A servo motor in a robot's elbow is longer than the round housing it lies in. Its end has to be covered, and the cover must come off for service.

Datum: the housing's end face, on its axis.

- Housing end: Ø172 outside, with four M5 threads on Ø161, 90° apart.
- A flat seal, 0.8 mm thick when closed, lies between. It needs a land from Ø157 to Ø171, and in to Ø151 round each screw.
- The motor stands 14 mm out of the housing. With its plug and the cable's bend it needs a space of Ø120.
- The elbow swings among people and machinery, so the cover takes knocks and should have no sharp or projecting parts.
- IP54, painted.
- 150 a year.

The motor sets the depth. With the 0.8 mm seal, a hollow 16 mm deep leaves 2.8 mm behind the motor, and 5 mm of end wall outside it stands knocks, so the cap is 21 mm high.

At 150 a year a round part like this is best turned from 6061 bar, in two chuckings. The outside follows the housing at Ø172 and then tapers to the end face, so that it glances off what it meets. The hollow narrows from Ø138 to Ø132, well clear of the cable. The land round it runs from Ø140 to Ø171 and gives the seal its full width.

The screw heads sit in 13 mm recesses whose floors are 7 mm above the joint. The recesses break out through the taper, so a plain cutter makes them and water runs out. The screw holes are 5.5 mm. The screws are M5 x 16 with button heads (ISO 7380): these are 2.75 mm high and lie below the taper, where the 5 mm head of a cap screw would stand 1.5 mm out of it.

The recesses run straight out through the side, as slots. Round ones would leave sharp edges of about 40° where they break out; those of the slots are nowhere below 86°. In deburring, the rims are broken by 0.5 mm before the cap is painted.

The model, in CadQuery:

```python
"""Elbow cap. z = 0 is its joint face, 0.8 mm outside the housing's end face; +z points away from the housing."""

import cadquery as cq

ELBOW_R, CAP_FACE, CAP_END = 88.5, -130, -151
CLEAR = {3: 3.4, 4: 4.5, 5: 5.5, 6: 6.6, 8: 9, 10: 11, 12: 13.5}

SCREW_R = ELBOW_R - 8
CAP_H, CAP_R, CAP_SEAT = CAP_FACE - CAP_END, ELBOW_R - 2.5, 7
ELBOW_CAP = [(0, CAP_H), (CAP_R - 14, CAP_H), (CAP_R - 11, CAP_H - 1.5), (CAP_R - 1, 9), (CAP_R, 6.5), (CAP_R, 0.5), (CAP_R - 0.5, 0), (CAP_R - 16, 0), (CAP_R - 17, 1), (CAP_R - 20, CAP_H - 5), (0, CAP_H - 5)]

cap = cq.Workplane("XZ").polyline(ELBOW_CAP).close().revolve(360, (0, 0, 0), (0, 1, 0))

# The recesses run straight out, so that no thin edge is left at their mouths. Their rims are broken by 0.5 in deburring, which isn't drawn
cap = (
    cap.copyWorkplane(cq.Workplane("XY", origin=(0, 0, CAP_H)))
    .polarArray((SCREW_R + CAP_R) / 2, 0, 360, 4)
    .slot2D(CAP_R - SCREW_R + 13, 13)
    .cutBlind(CAP_SEAT - CAP_H)
)

# screw holes
cap = (
    cap.copyWorkplane(cq.Workplane("XY"))
    .polarArray(SCREW_R, 0, 360, 4)
    .circle(CLEAR[5] / 2)
    .cutBlind(CAP_SEAT)
)

result = cap
```
